We need the shaft that guides a motor's rotor in two ball bearings. Depths run down from the rotor's output face, with which the shaft ends flush.

- Rotor cap, aluminium: 5.000 mm bore, 8 mm long from the face. An M3 set screw comes in from the side at 5 mm.
- Upper bearing: 5 mm bore, inner ring 7.6 mm outside, from 9 to 13 mm. The rotor stands on this ring.
- Lower bearing: same size, from 34 to 38 mm. A 30 N spring pushes its inner ring up, and the ring must be free to follow.
- Below: a brass holder with a 6 mm long M3 stud stops against the shaft's end at 38.2 mm. It is tightened to 0.25 N m.

The cap carries 2 kg at 2,500 rpm and may be pulled upward with 98 N. Motor torque bypasses the shaft. The force of fitting the cap must not load the bearings. Indoor use, 1,500 a year.

Two fits on one 5 mm shaft decide most of this. The cap's seat is 5.012 mm and presses into its bore. The journal is 4.995 mm, so the lower ring can slide under the spring. Both need grinding, and a hard surface resists fretting under the rings, hence 420 stainless, turned, hardened and ground.

Between them a collar, 7 mm across and 1 mm high, fills the gap from cap to upper bearing. It sets the cap's depth, stands on the inner ring without reaching past it, and takes the pressing force before any bearing is on the shaft. Reliefs of 4.8 mm diameter, 0.8 mm wide, let the grinding wheel run out on both sides.

A flat 0.5 mm deep and 4 mm long takes the set screw. It stops 3 mm short of the end, so the visible face stays round.

The tail has 7 mm of M3 thread for the 6 mm stud, with 1 mm of wall round it.

The model, in CadQuery:

```python
"""Shaft. z runs up from the face of the motor's base; the output face, the brief's datum, lies at z = 48.5. The collar takes the press, stops the cap and stands on the upper bearing."""

import cadquery as cq

HEIGHT = 48.5
SHAFT_D = 5
CHAMFER = 0.3
M3_DRILL_D = 2.5
SET_DROP = 5
CAP_WEB = 8
BEARING_W = 4
LOWER_BEARING_Z = 10.5
BEARING_SPAN = 25
UPPER_BEARING_Z = LOWER_BEARING_Z + BEARING_SPAN
TUBE_TOP_Z = UPPER_BEARING_Z + BEARING_W
STOP_GAP = 0.2  # a pull that overcomes the spring lifts the rotor so far, until the brass holder meets the lower ring
SHAFT_SEAT_D = SHAFT_D + 0.012  # n6, a light press fit in the cap
JOURNAL_D = SHAFT_D - 0.005  # g5, a sliding fit in both bearings
COLLAR_D = 7
SHAFT_SEAT_Z = HEIGHT - CAP_WEB
RELIEF_D, RELIEF_W = 4.8, 0.8
FLAT_DEPTH, FLAT_L = 0.5, 4
TAIL_Z = LOWER_BEARING_Z - STOP_GAP
TAIL_THREAD = 3
TAIL_THREAD_DEPTH = 7
TAIL_DRILL_DEPTH = 8.5

journal, seat, collar, relief = JOURNAL_D / 2, SHAFT_SEAT_D / 2, COLLAR_D / 2, RELIEF_D / 2
shaft = (
    cq.Workplane("XZ")
    .polyline([
        (0, TAIL_Z), (journal - CHAMFER, TAIL_Z), (journal, TAIL_Z + CHAMFER),
        (journal, TUBE_TOP_Z - RELIEF_W), (relief, TUBE_TOP_Z - RELIEF_W), (relief, TUBE_TOP_Z), (collar, TUBE_TOP_Z),
        (collar, SHAFT_SEAT_Z), (relief, SHAFT_SEAT_Z), (relief, SHAFT_SEAT_Z + RELIEF_W), (seat, SHAFT_SEAT_Z + RELIEF_W),
        (seat, HEIGHT - CHAMFER), (seat - CHAMFER, HEIGHT), (0, HEIGHT)])
    .close()
    .revolve(360, (0, 0, 0), (0, 1, 0))
)

# Thread for the brass holder
shaft = (
    shaft.faces("<Z").workplane(origin=(0, 0, TAIL_Z))
    .cboreHole(M3_DRILL_D, TAIL_THREAD, TAIL_THREAD_DEPTH, TAIL_DRILL_DEPTH)
)

# Flat for the set screw
flat = (
    cq.Workplane("YZ", origin=(SHAFT_D / 2 - FLAT_DEPTH, 0, HEIGHT - SET_DROP))
    .rect(SHAFT_D, FLAT_L)
    .extrude(SHAFT_D)
)

result = shaft.cut(flat)
```
